Two of the pressure tubes in a deep-diving vehicle need an end closure that passes up to seven electrical connectors or valves, so two closures are needed a year. Taking the seat's outer face as datum, the seat has a 240 mm bore with a lead-in 4 mm deep, six M6 threads on a 276 mm circle for screws 25 mm long, and a face O-ring between 252 and 262 mm diameter; a stop inside the tube bears on the closure 33 mm below the face, and neighbouring tubes leave a circle of 294 mm. Each connector has an M20 x 1.5 stem 38 mm long, a 30 mm hexagon and a face seal, cable tails need room inside, and the sea presses at 16 MPa, with a proof test at 20 MPa.

A flat plate across 240 mm would have to be very thick at 16 MPa, so the closure is a dome, turned from forged 6061-T6 bar and hard anodised.

Inside it is a 110 mm radius and outside 130 mm, with centres 7 mm apart. The wall so grows from 14 mm beside the boss to nearly 20 mm at the foot. Membrane stress at the thin place is about 16 × 124² / (2 × 117 × 14) = 75 MPa.

Connectors need flat faces on both sides. A 130 mm boss outside and a 116 mm flat inside leave 35.5 mm of metal, so the 38 mm stems just come through. One port is central and six lie at 45 mm radius, which leaves 25 mm between threads and at least 10 mm between hexagons.

The 239.9 mm spigot carries a second O-ring behind the face seal. Six screws only hold the dome on; the sea presses it home.

The model, in OpenSCAD:

```openscad
// Connector dome.

$fn = 96;
TURN_FN = 360;  // facets of the large turned faces
eps = 0.01;

FIT = 0.1;  // on the diameter of spigots and pilots
EASE = 0.5;  // lead-in on turned corners
SEAT_BORE = 240;
GROOVE_W = 4.8;
GROOVE_DEPTH = 2.8;
DOME_D = 292;
DOME_FLANGE = 15;
DOME_R = 130;
DOME_CENTRE = 8;
DOME_INNER = 110;
DOME_SPIGOT = 33;
DOME_TOP = 144;
DOME_BOSS = 130;
DOME_SPOT = 116;
DOME_PORT = 20;  // M20 x 1.5 bulkhead connector ports
DOME_PORT_PITCH = 45;
DOME_GROOVE_Z = -11;  // the seal breaks while the screws still hold by three threads
DOME_PCD = 276;
DOME_SCREWS = 6;
CLEARANCE = 6.6;  // M6 screws

DOME_FLOOR = DOME_FLANGE + sqrt(pow(DOME_INNER, 2) - pow(DOME_SPOT / 2, 2));

// Points of an arc about [0, z], from one angle to another
function arc(z, r, from, to, steps = 64) =
    [for (i = [0:steps]) let (a = from + (to - from) * i / steps) [r * cos(a), z + r * sin(a)]];

module ring_of(radius, count) {
    for (k = [0:count - 1])
        rotate([0, 0, 360 * k / count]) translate([radius, 0, 0]) children();
}

// The wall thickens toward the foot, so that its outer half stands on the seat, outside the bore: 127 MPa at the sea's 16 MPa, at the ports
module dome_profile() {
    spigot = (SEAT_BORE - FIT) / 2;
    polygon(concat(
        [
            [DOME_INNER, EASE - DOME_SPIGOT],
            [DOME_INNER + EASE, -DOME_SPIGOT],
            [spigot - 1, -DOME_SPIGOT],
            [spigot, 3 - DOME_SPIGOT],
            [spigot, 0],
            [DOME_D / 2 - EASE, 0],
            [DOME_D / 2, EASE],
            [DOME_D / 2, DOME_FLANGE - EASE],
            [DOME_D / 2 - EASE, DOME_FLANGE]
        ],
        arc(DOME_CENTRE, DOME_R, asin((DOME_FLANGE - DOME_CENTRE) / DOME_R), acos(DOME_BOSS / 2 / DOME_R)),
        [
            [DOME_BOSS / 2, DOME_TOP - EASE],
            [DOME_BOSS / 2 - EASE, DOME_TOP],
            [0, DOME_TOP],
            [0, DOME_FLOOR]
        ],
        arc(DOME_FLANGE, DOME_INNER, acos(DOME_SPOT / 2 / DOME_INNER), 0)
    ));
}

module groove(z, width, bottom, top) {
    rotate_extrude($fn = TURN_FN)
        translate([bottom, z]) square([top + 1 - bottom, width]);
}

// A hole along -Z of its place
module hole(d, depth) {
    translate([0, 0, -depth - eps]) cylinder(d = d, h = depth + 1 + eps);
}

module dome_holes() {
    translate([0, 0, DOME_FLANGE])
        ring_of(DOME_PCD / 2, DOME_SCREWS) hole(CLEARANCE, DOME_FLANGE);

    port_depth = ceil(DOME_TOP - DOME_FLOOR);
    translate([0, 0, DOME_TOP]) {
        hole(DOME_PORT, port_depth);
        ring_of(DOME_PORT_PITCH, 6) hole(DOME_PORT, port_depth);
    }
}

difference() {
    rotate_extrude($fn = TURN_FN) dome_profile();
    groove(DOME_GROOVE_Z, GROOVE_W, SEAT_BORE / 2 - GROOVE_DEPTH, SEAT_BORE / 2);
    dome_holes();
}
```
